The upper deck of a racing quadcopter covers the electronics and sometimes carries an action camera. Positions are in mm from the frame's centre, with the nose toward −y.

- It rests on four posts, with M3 screws at (±19.75, ±29).
- A 100 g action camera sits on top, held by a 20 mm strap that runs lengthwise under the deck and comes up at y = ±20. In a full-throttle climb it presses with 7.4 N.
- A stiffening rail lies on top along each side, outside x = ±11.7.
- The pilot's camera tilts about an axis at y = −32.5, 13.65 mm below the deck. Its 14 mm lens reaches 22 mm from that axis and must swing from level to 63° up.
- Propellers sweep 62 mm radius about (±74.25, ±74.25), at deck height.
- Some pilots fit a 6.35 mm SMA socket at the rear, on the centreline.
- A radio transmitter works just below.
- 1,000 a year, at low cost.

The load is small. 7.4 N in the middle of a 58 mm span gives 107 N mm; across the 37 mm waist at 2 mm thickness that is about 4 MPa. Phenolic laminate carries this easily, costs little and doesn't screen the transmitter as metal or carbon would.

The outline and the openings are routed from sheet. At the front, a round notch between two prongs lets the lens rise past the deck. The corners round off close to the posts and stay about 5 mm outside the propellers' sweep.

Two 21 x 3 mm slots at y = ±20 pass the strap. A 6.5 mm hole for the SMA socket breaks into the rear slot, so a pilot uses one or the other there. Two 5 x 3 mm slots behind it take cable ties, and there is a small 5 x 2 mm slot near each rear post. The four post holes are plain 3.2 mm.

The cable-tie slots are kept to 5 mm, which passes a 2.5 mm tie and leaves 1.8 mm of laminate at the rear edge and 2 mm at the strap slot. Slots 7 mm long on the same centres would leave only 0.8 and 1 mm, which a knock or a tight tie can break out.

The part in FreeCAD (millimetres):

```python
"""Top plate."""

import math

import FreeCAD as App
import Part
from FreeCAD import Vector

THIN = 2
POST_X = 19.75
POST_Y = 29
M3_HOLE = 3.2
STRAP_SLOT, STRAP_Y = (21, 3), 20  # for a 20 mm strap
ANTENNA_HOLE = 6.5  # passes an SMA bulkhead socket
TIE_SLOT, TIE_SLOT_AT = (5, 3), (6, 26)  # for 2.5 mm ties; longer slots would leave a frail rear edge
EAR_SLOT, EAR_SLOT_Y = (5, 2), 22
TOP_SIDE = [(23.3, -32.5, 3.5), (23.3, -27.3, 3.5), (18.5, -22, 6), (18.5, 15, 6), (22.6, 19, 3), (23.3, 32.5, 3.4), (17.8, 32.5, 3.4)]
TOP_HALF = [(8, -30.3, 8.5), (10.6, -40, 1.5), (13.4, -40, 1.5), (14.3, -32.5, 2), *TOP_SIDE, (14.5, 27.8, 2)]
TOP_TAIL = (0, 33, 34)
ROTORS = {"front right": (-1, -1, 1, 43, 5), "front left": (1, -1, -1, 197, 2), "rear left": (1, 1, 1, 71, 10), "rear right": (-1, 1, -1, 253, -1)}


def outline(corners):
    """A closed face through (x, y, corner radius)."""
    points = [Vector(x, y, 0) for x, y, r in corners]
    arcs = []
    for i, (x, y, r) in enumerate(corners):
        corner = points[i]
        back = (points[i - 1] - corner).normalize()
        ahead = (points[(i + 1) % len(points)] - corner).normalize()
        inward = (back + ahead).normalize()
        half = back.getAngle(ahead) / 2
        reach = r / math.tan(half)
        middle = corner + inward * (r / math.sin(half) - r)
        arcs.append((corner + back * reach, middle, corner + ahead * reach))
    edges = []
    for i, arc in enumerate(arcs):
        edges.append(Part.Arc(*arc).toShape())
        edges.append(Part.LineSegment(arc[2], arcs[(i + 1) % len(arcs)][0]).toShape())
    return Part.Face(Part.Wire(edges))


def mirrored(corners):
    return [(-x, y, r) for x, y, r in reversed(corners)]


def four(x, y):
    return [(sx * x, sy * y) for sx, sy, *_ in ROTORS.values()]


def slot(length, width, x, y):
    """A round-ended slot along y, centred on (x, y)."""
    r = width / 2
    h = length / 2 - r
    wire = Part.Wire([
        Part.LineSegment(Vector(x + r, y - h, 0), Vector(x + r, y + h, 0)).toShape(),
        Part.Arc(Vector(x + r, y + h, 0), Vector(x, y + h + r, 0), Vector(x - r, y + h, 0)).toShape(),
        Part.LineSegment(Vector(x - r, y + h, 0), Vector(x - r, y - h, 0)).toShape(),
        Part.Arc(Vector(x - r, y - h, 0), Vector(x, y - h - r, 0), Vector(x + r, y - h, 0)).toShape(),
    ])
    return Part.Face(wire).extrude(Vector(0, 0, THIN))


plate = outline([*TOP_HALF, TOP_TAIL, *mirrored(TOP_HALF)]).extrude(Vector(0, 0, THIN))

length, width = STRAP_SLOT
strap_slot = outline([
    (-length / 2, -width / 2, 0.9),
    (length / 2, -width / 2, 0.9),
    (length / 2, width / 2, 0.9),
    (-length / 2, width / 2, 0.9),
]).extrude(Vector(0, 0, THIN))
for y in (-STRAP_Y, STRAP_Y):
    plate = plate.cut(strap_slot.translated(Vector(0, y, 0)))
plate = plate.cut(Part.makeCylinder(ANTENNA_HOLE / 2, THIN, Vector(0, STRAP_Y, 0)))

for side in (1, -1):
    plate = plate.cut(slot(*TIE_SLOT, side * TIE_SLOT_AT[0], TIE_SLOT_AT[1]))
    plate = plate.cut(slot(*EAR_SLOT, side * POST_X, EAR_SLOT_Y))

for x, y in four(POST_X, POST_Y):
    plate = plate.cut(Part.makeCylinder(M3_HOLE / 2, THIN, Vector(x, y, 0)))

result = plate
Part.show(result)
```
